- Screens the front of a drive bay against radio noise while air flows through, and touches the bay's roof.
- Coordinates: x rearward from the frame's rear face, y left, z from the bay floor.
- Frame: four 1.2 studs at y = -25, -15, 4.5 and 24, z = 13.6; M2 screws at y = 24.2, z = 8.1 and y = -24.2, z = 5.5.
- Air arrives through openings 8 wide and 13 high at y = -9, 0, 9 and 18, and one at y -33 to -27, all centred at z = 8.1.
- Bay roof: z = 17.5, rubbed at each of 500 swaps. Pulling out can drag the roof contacts rearward with 25 N.
- A conducting land at z = 16.2 runs forward to x = -11.9.
- Drive front: x = 2.65, not to be touched.
- Pin ends at (-9, 30) and (-8.1, -17.8) are to be covered from below.
- A lever's heel sweeps y > 32, z 4.1 to 12.1.
- Holes at most 6 across; 200,000 yearly.

Spring contact over 500 rubbing swaps calls for spring strip, and the drive leaves under 3 mm behind the frame. I stamp wall, fingers and skirt from one piece of 0.1 mm 301 stainless.

The wall has 36 holes of 4.2 x 3.1 with 0.3 webs, in line with the air openings. With rounded corners they measure under 5 across. Two are narrowed to leave a land round the stud at y = 4.5. The notch for the lever's heel misses the limit of 6: it is 1.2 wide and 8 high, the full height of the heel's sweep. A notch 5.8 high would meet the limit, at 5.9 across, but would leave the wall 1.1 inside the sweep above and below, where the heel strikes it. No notch meets both needs, so the choice is the lead engineer's, before the part is made. I'd have the heel slimmed there from 7.2 to 5 high and then cut the notch to 5.8; with the heel as it is, the opening stays 2 over the limit.

Nineteen fingers at a pitch of 3.6, all but the outer two 2.7 wide, rise forward to a crest at z = 18 and fall to the land. The roof presses them by about 0.5 mm. Each bends alone, so an uneven roof still gets contact, and the tips resting on the land close the path forward.

The wall is staked at four holes just under the fingers' roots, where the drag comes in; held only at the screws, its top edge could lean onto the drive. A skirt runs forward 10.5 mm under the pins. The top row's webs are the part to test, as drag loads them most.

The part in CadQuery (millimetres):

```python
"""Shield."""

from math import cos, radians, sin, tan
import cadquery as cq

DRIVE_HEIGHT = 15
SHELF_Z = 1
FOIL, FOIL_R = 0.1, 0.6  # spring strip and its inside bend radius
CORNER = 0.5
HEIGHT = SHELF_Z + DRIVE_HEIGHT  # the frame stands just over the drive's lid
BOTTOM = FOIL
TOP, MID = BOTTOM + HEIGHT, BOTTOM + HEIGHT / 2
TAB_Y = 32
FACE_X = -15.3
SCREW_Y = 24.2
SCREW_D = 2
SCREW_HOLE = SCREW_D + 0.4
SCREW_Z = {1: MID, -1: 5.5}  # the left one level with the middle of the lever's heel, the right one lower
SCREWS = [(side * SCREW_Y, z) for side, z in SCREW_Z.items()]
VENT_YS = (-9, 0, 9, 18)
END_VENT_Y = (-33.1, -26.8)
RIB_YS = [(a + b) / 2 for a, b in zip(VENT_YS, VENT_YS[1:])]
FORK_H = 7.2
NOTCH_H = FORK_H + 0.8
FINGERS, FINGER_PITCH, FINGER_GAP, SHIELD_Y = 19, 3.6, 0.9, 33.2
FINGER_ROOT, CREST_X, TIP_X, FINGER_RISE, FINGER_FALL, CREST_R = TOP - 0.6, -4.6, -11.4, 21, 15, 1.5
GAP_YS = [FINGER_PITCH * (n - FINGERS / 2) for n in range(1, FINGERS)]
SKIRT_X = -10.5
MESH_W, MESH_H, MESH_WEB, MESH_ROWS = 4.2, 3.1, 0.3, 4
MESH_YS = [sum(END_VENT_Y) / 2, *(y + s * (MESH_W + MESH_WEB) / 2 for y in VENT_YS for s in (-1, 1))]
MESH_ZS = [MID + (MESH_H + MESH_WEB) * (n - (MESH_ROWS - 1) / 2) for n in range(MESH_ROWS)]
STUD_D = 1.2
STUD_PLAY = 0.25
STUD_Y, STUD_Z, STUD_LAND = RIB_YS[1], 13.6, 2.8  # one stands between two air openings, with a land in the mesh
STUDS = [(y, STUD_Z) for y in (-25, -15, STUD_Y, 24)]


def bent(start, runs, thick):
    """The section of a bent strip. Each run of its middle line is a straight, a turn to the left and the inside radius."""
    section, way = cq.Workplane("XZ").moveTo(start[0], start[1] - thick / 2), 0
    # out along the outside of the bends
    for length, turn, radius in runs:
        section = section.polarLine(length, way)
        if turn:
            chord, angle = 2 * (radius + thick) * sin(radians(turn / 2)), radians(way + turn / 2)
            section = section.tangentArcPoint((chord * cos(angle), chord * sin(angle)))
            way += turn
    section = section.polarLine(thick, way + 90)
    # and back along the inside
    for length, turn, radius in reversed(runs):
        if turn:
            chord, angle = 2 * radius * sin(radians(turn / 2)), radians(way + 180 - turn / 2)
            section = section.tangentArcPoint((chord * cos(angle), chord * sin(angle)))
            way -= turn
        section = section.polarLine(length, way + 180)
    return section.close()


def finger_runs():
    """Skirt, wall, rise and fall of the shield. The fingers' tips lie on the conducting land."""
    rise, fall = radians(FINGER_RISE), radians(FINGER_FALL)
    crest_z = TOP + FOIL + FOIL / 2 / cos(fall) + (CREST_X - TIP_X) * tan(fall)
    corner_z = crest_z - (FOIL / 2 - CREST_X) * tan(rise)
    root_set, crest_set = (FOIL_R + FOIL / 2) * tan(radians(90 - FINGER_RISE) / 2), (CREST_R + FOIL / 2) * tan((rise + fall) / 2)
    return [(-SKIRT_X - FOIL_R, 90, FOIL_R), (corner_z - root_set - FOIL - FOIL_R, 90 - FINGER_RISE, FOIL_R),
            ((FOIL / 2 - CREST_X) / cos(rise) - root_set - crest_set, FINGER_RISE + FINGER_FALL, CREST_R), ((CREST_X - TIP_X) / cos(fall) - crest_set, 0, 0)]


def mesh_hole(y, z):
    """The edges of a hole in the shield's wall, in y and z. The two beside a stud leave it a land."""
    ends = [y - MESH_W / 2, y + MESH_W / 2]
    if z == MESH_ZS[-1] and abs(y - STUD_Y) < MESH_W:
        ends = [ends[0], STUD_Y - STUD_LAND / 2] if y < STUD_Y else [STUD_Y + STUD_LAND / 2, ends[1]]
    return *ends, z - MESH_H / 2, z + MESH_H / 2


shield = bent((SKIRT_X, FOIL / 2), finger_runs(), FOIL).extrude(SHIELD_Y, both=True)

gaps = (
    cq.Workplane("XY", origin=(0, 0, FINGER_ROOT))
    .pushPoints([(FOIL + FACE_X / 2, y) for y in GAP_YS])
    .rect(-FACE_X, FINGER_GAP)
    .extrude(HEIGHT)
)

mesh = cq.Workplane("YZ")
for y0, y1, z0, z1 in [mesh_hole(y, z) for y in MESH_YS for z in MESH_ZS]:
    mesh = mesh.moveTo((y0 + y1) / 2, (z0 + z1) / 2).rect(y1 - y0, z1 - z0)
mesh = mesh.extrude(FOIL).edges("|X").fillet(CORNER)

stud_holes = cq.Workplane("YZ").pushPoints(STUDS).circle((STUD_D + STUD_PLAY) / 2).extrude(FOIL)
screw_holes = cq.Workplane("YZ").pushPoints(SCREWS).circle(SCREW_HOLE / 2).extrude(FOIL)

# room for the lever's heel
notch = cq.Workplane("YZ").moveTo((TAB_Y + SHIELD_Y) / 2, MID).rect(SHIELD_Y - TAB_Y, NOTCH_H).extrude(FOIL)

result = shield.cut(gaps).cut(mesh).cut(stud_holes).cut(screw_holes).cut(notch)
```
